This part sits on top of a desk's lifting column, carries the drive and passes the lift on to the frame. Datum: the lead screw's axis and your underside, x along the motor, z up.

- Below: a 53 × 68 tube, welded on, and a thrust bearing, 19 across, that pushes up with at most 1,300 N round an 8 mm shaft.
- Inside: a gearbox, 64 × 64 centred at (3, 7.5), with four M3 screws at x ±21, y −16 and 13. Beside it a 38 mm motor lies at y 26.8 and reaches x = 127. The drive stands 39.5 above your floor.
- Sides: rails 100.6 apart, with M6 screws at x −10 and 155, z 26.
- Above: a table top at z = 46. A 1 mm lid closes you, with two M3 screws at y ±28, z 34 in the end wall. Its lip hangs outside that wall, down to z = 27.
- A cross member stands at x = −36.
- The motor's 6 mm lead leaves at the far end, its plug already on. Its grommet has a 10 mm neck and 13 mm flanges.

6,000 a year.

The floor takes the whole leg load, so it is steel: S235, 3 mm. As a plate clamped where the tube is welded it sees 3 × 1,300 / (2π × 3²) = 69 MPa at the rim. Even three times that beside the shaft hole would be under the yield of 235.

One stamped blank is folded up on four sides into a tray of 205 × 100, with walls 45 high to leave 1 mm for the lid. The walls stop short of the corners, so the folds don't collide. At 100 wide it has 0.3 a side between the rails for paint and folding error.

The far wall stands at x = 170, which leaves 40 mm behind the motor for its lead to bend. The lead's slot is open at the top, so it is laid in with its plug on.

The side walls have 8.7 holes for pressed-in M6 nuts, as 3 mm is short for an M6 thread. The M3 threads are cut after welding.

The part in FreeCAD (millimetres):

```python
"""Motor housing."""

import math

import FreeCAD as App
import Part
from FreeCAD import Vector

HEIGHT = 1200
TOP_T = 22
UNDER = HEIGHT - TOP_T
HOUSING_W, HOUSING_H, HOUSING_T, HOUSING_BACK, HOUSING_FRONT = 100, 46, 3, -35, 170
HOUSING_Z = UNDER - HOUSING_H
LID_T = 1
LID_LIP = 19
LID_SCREWS = 56
LID_SCREW_Z = 34
HOUSING_BOLTS, CLINCH_HOLE, FLOOR_HOLE, LEAD_SLOT, LEAD_FLANGE = (-10, 155), 8.7, 13, 10, 1.5
LEAD_Z = HOUSING_H - LID_LIP - LEAD_SLOT / 2 - LEAD_FLANGE  # the lid's lip keeps the grommet in its slot
CASE_BOLTS = [(x, y) for x in (-21, 21) for y in (-16, 13)]
RAIL = (20, 40)
RAIL_Z = UNDER - RAIL[1] / 2

X, Y, Z = Vector(1, 0, 0), Vector(0, 1, 0), Vector(0, 0, 1)


def channel(width, height, t, depth):
    """A U bent from sheet at a radius of one thickness, standing on the origin and running along Y."""

    def p(x, z):
        return Vector(x, -depth / 2, z)

    w = width / 2
    r = 2 * t
    c = w - r  # centre of the bends
    k = math.sqrt(0.5)
    section = [
        Part.LineSegment(p(-w, height), p(-w, r)),
        Part.Arc(p(-w, r), p(-c - k * r, r - k * r), p(-c, 0)),
        Part.LineSegment(p(-c, 0), p(c, 0)),
        Part.Arc(p(c, 0), p(c + k * r, r - k * r), p(w, r)),
        Part.LineSegment(p(w, r), p(w, height)),
        Part.LineSegment(p(w, height), p(w - t, height)),
        Part.LineSegment(p(w - t, height), p(w - t, r)),
        Part.Arc(p(w - t, r), p(c + k * t, r - k * t), p(c, t)),
        Part.LineSegment(p(c, t), p(-c, t)),
        Part.Arc(p(-c, t), p(-c - k * t, r - k * t), p(-w + t, r)),
        Part.LineSegment(p(-w + t, r), p(-w + t, height)),
        Part.LineSegment(p(-w + t, height), p(-w, height)),
    ]
    wire = Part.Wire([s.toShape() for s in section])
    return Part.Face(wire).extrude(Vector(0, depth, 0))


length, middle, wall_h = HOUSING_FRONT - HOUSING_BACK, (HOUSING_FRONT + HOUSING_BACK) / 2, HOUSING_H - LID_T

sides = channel(HOUSING_W, wall_h, HOUSING_T, length - 4 * HOUSING_T)
sides = sides.rotated(Vector(0, 0, 0), Z, 90).translated(Vector(middle, 0, 0))
ends = channel(length, wall_h, HOUSING_T, HOUSING_W - 4 * HOUSING_T).translated(Vector(middle, 0, 0))

floor_holes = [Part.makeCylinder(FLOOR_HOLE / 2, HOUSING_T)]
floor_holes += [Part.makeCylinder(1.5, HOUSING_T, Vector(x, y, 0)) for x, y in CASE_BOLTS]
clinch_holes = [
    Part.makeCylinder(CLINCH_HOLE / 2, HOUSING_W, Vector(x, -HOUSING_W / 2, RAIL_Z - HOUSING_Z), Y)
    for x in HOUSING_BOLTS
]

front = HOUSING_FRONT - HOUSING_T
# the motor's lead is laid in from above, with its plug on
lead_slot = Part.makeBox(
    HOUSING_T, LEAD_SLOT, HOUSING_H - LEAD_Z, Vector(front, -LEAD_SLOT / 2, LEAD_Z)
).fuse(Part.makeCylinder(LEAD_SLOT / 2, HOUSING_T, Vector(front, 0, LEAD_Z), X))
lid_screws = [
    Part.makeCylinder(1.5, HOUSING_T, Vector(front, y, LID_SCREW_Z), X)
    for y in (-LID_SCREWS / 2, LID_SCREWS / 2)
]

result = sides.fuse(ends).removeSplitter()
for tool in floor_holes + clinch_holes + [lead_slot] + lid_screws:
    result = result.cut(tool)
result = result.removeSplitter()
Part.show(result)
```
